- Takes water through the rear wall of a pool cleaner to a soft tail hose, and lets the owner turn the flow down by hand but never off.
- Datum: the outlet's level axis, where it meets the wall's inner face. The wall is 2.8 mm thick there, and its inner face leans outward by 0.57° as it rises.
- The wall has a 12.4 mm hole on the axis, with a slot 9 mm wide running down to 12 mm below it.
- A 3.5 mm screw comes in from outside, 13 mm above the axis, and ends in another part's boss inside.
- Inside: soft tube, 8 mm bore, 11 mm outside, under a clamp with a 7 mm band. Outside: soft hose, 9 mm bore.
- The flow is set with a bought M4 x 12 thumb screw, reached from below.
- 1.8 bar, about 9 litres a minute, chlorinated water. Someone may lift the whole cleaner by its tail: 30 N.
- Yearly need: 60,000.

The tail's pull should go into the wall and not into the screw. I therefore fit the outlet from inside: a 12 mm neck passes the hole and a 17 mm flange stays behind it. An ear 3.2 mm thick takes the screw and stops the outlet turning.

It is moulded in acetal, which holds a tapped thread and doesn't rust. Chlorine does attack acetal slowly, so the grade must be a copolymer that its maker rates for pool water. Two cores meet in the bore, 4.8 mm across at its narrowest. The barbs measure 9.4 mm for the inner tube and 10.5 mm for the hose, a stretch of about 17% on each.

The thumb screw enters an 8.4 mm boss under the neck, small enough to follow it through the slot. The boss ends 11 mm below the axis, so a 12 mm screw driven home stops 1 mm above it. That leaves 1.5 mm open at the top of the bore, and the tail always gets some water. The M4 hole is drilled 3.3 mm and tapped after moulding. The model shows it at the drill's 3.3 mm, because a hole of the thread's full 4 mm would leave the tap nothing to cut. If the mould cores the hole, the pin must stay under 3.3 mm, so that the drill still sets the size.

The model, in build123d:

```python
"""Sweep outlet.

Drawn where it sits in the cleaner: x forward, y left and z up, from the floor under the cleaner's vacuum tube.
The brief's datum lies at (-152.2, 0, 110), and the tail hose leaves toward -x.
"""

import functools
import math
from build123d import *

TYRE_R = 87.5
AXLE_Z = TYRE_R
SEAM_Z = AXLE_Z
TAIL_X = -155
TOWER_WALL = 3
SWEEP_Z = 110
SWEEP_SCREW_Z = 123
SPIGOT_L = 16
THROTTLE_X = -165
SWEEP_BORE = 9
INNER_BORE = 8
SWEEP_WAY = [(-171, 0, SWEEP_Z), (-232, 0, SWEEP_Z), (-252, 106, 17), (-163, 114, 17), (-181, -150, 17), (-316, -154, 17), (-443, 86, 17), (-497, 40, 17), (-556, -72, 26.4)]
CLEAR_D = 3.9


def lean(height, degrees):
    return height * math.tan(math.radians(degrees))


def spun(points, at=Location()):
    """A body of revolution about z from (radius, z) corners."""
    return Solid.revolve(Face(Wire.make_polygon([(r, 0, z) for r, z in points])), 360, Axis.Z).moved(at)


def peg(x, y, d, root, tip, draft=1.0):
    """An upright boss or core pin, d across at its tip and thicker toward its root."""
    return spun([(0, root), (d / 2 + lean(abs(tip - root), draft), root), (d / 2, tip), (0, tip)], Pos(x, y))


def outline(corners, inset, z):
    """A polygon, counter-clockwise, drawn in by inset; a corner's third number is its radius."""
    points, sharp = [Vector(c[0], c[1], z) for c in corners], []
    for a, b, c in zip(points[-1:] + points, points, points[1:] + points):
        u, v = (b - a).normalized(), (c - b).normalized()
        sharp.append((b + Vector(0, 0, 1).cross(u + v) * (inset / (1 + u.dot(v))), u, v))
    if len(corners[0]) == 2:
        return Wire.make_polygon([p for p, _, _ in sharp])
    arcs = []
    for (p, u, v), corner in zip(sharp, corners):
        reach = (corner[2] - inset) * math.tan(math.acos(u.dot(v)) / 2)
        arcs.append(Edge.make_tangent_arc(p - u * reach, u, p + v * reach))
    return Wire([e for a, b in zip(arcs, arcs[1:] + arcs) for e in (a, Edge.make_line(a @ 1, b @ 0))])


def spigot(z):
    """The (radius, z) corners of a barbed spigot for an inner tube, from its root to its tip; the barb stretches the bore by 18%."""
    r = INNER_BORE / 2
    return [(r + 0.2, z), (r + 0.2, z + SPIGOT_L - 5.6), (r + 0.7, z + SPIGOT_L - 5.5), (r + 0.7, z + SPIGOT_L - 5), (r - 0.3, z + SPIGOT_L)]


OUTLET_AT = Pos(TAIL_X + TOWER_WALL - lean(SWEEP_Z - SEAM_Z, 0.57), 0, SWEEP_Z) * Rot(0, 90, 0)
OUTLET_TIP, OUTLET_FOOT, OUTLET_EAR_W, OUTLET_EAR_T, OUTLET_EAR_TOP = -41, 3.6, 16, 3.2, SWEEP_SCREW_Z + 4.5
OUTLET_BORES = [[(0, OUTLET_TIP), (2.9, OUTLET_TIP), (2.4, -4), (0, -4)], [(0, -4), (2.4, -4), (2.7, OUTLET_FOOT + SPIGOT_L), (0, OUTLET_FOOT + SPIGOT_L)]]
THROTTLE_SEAT = SWEEP_Z - 11


def outlet_screw_hole():
    return peg(SWEEP_Z - SWEEP_SCREW_Z, 0, CLEAR_D, OUTLET_FOOT + 1, -1).moved(OUTLET_AT)


@functools.cache
def make_sweep_outlet():
    r, x, neck = SWEEP_BORE / 2, OUTLET_AT.position.X, SWEEP_WAY[0][0] - OUTLET_AT.position.X
    with BuildPart() as outlet:
        add(spun([(0, OUTLET_TIP), (r - 0.4, OUTLET_TIP), (r + 0.75, OUTLET_TIP + 5), (r + 0.25, OUTLET_TIP + 5.3), (r + 0.25, neck), (5.9, neck + 0.3), (6, 0), (8.5, 0.1), (8.5, OUTLET_FOOT - 1), *spigot(OUTLET_FOOT), (0, OUTLET_FOOT + SPIGOT_L)], OUTLET_AT))
        ear = [(x - 0.05, SWEEP_Z + 5), (x + OUTLET_EAR_T, SWEEP_Z + 5), (x + OUTLET_EAR_T, OUTLET_EAR_TOP), (x - 0.17, OUTLET_EAR_TOP)]
        add(Solid.make_loft([outline(ear, lean(abs(y), 0.6), y) for y in (-OUTLET_EAR_W / 2, 0, OUTLET_EAR_W / 2)], ruled=True).moved(Rot(90, 0, 0)))
        add(peg(THROTTLE_X, 0, 8.4, SWEEP_Z, THROTTLE_SEAT, 0))
        add([*(spun(points, OUTLET_AT) for points in OUTLET_BORES), outlet_screw_hole()], mode=Mode.SUBTRACT)
        add(peg(THROTTLE_X, 0, 3.3, THROTTLE_SEAT - 1, SWEEP_Z, 0), mode=Mode.SUBTRACT)  # drilled 3.3 mm and tapped M4; a core pin stays under 3.3 mm
    return outlet.part


result = make_sweep_outlet()
```
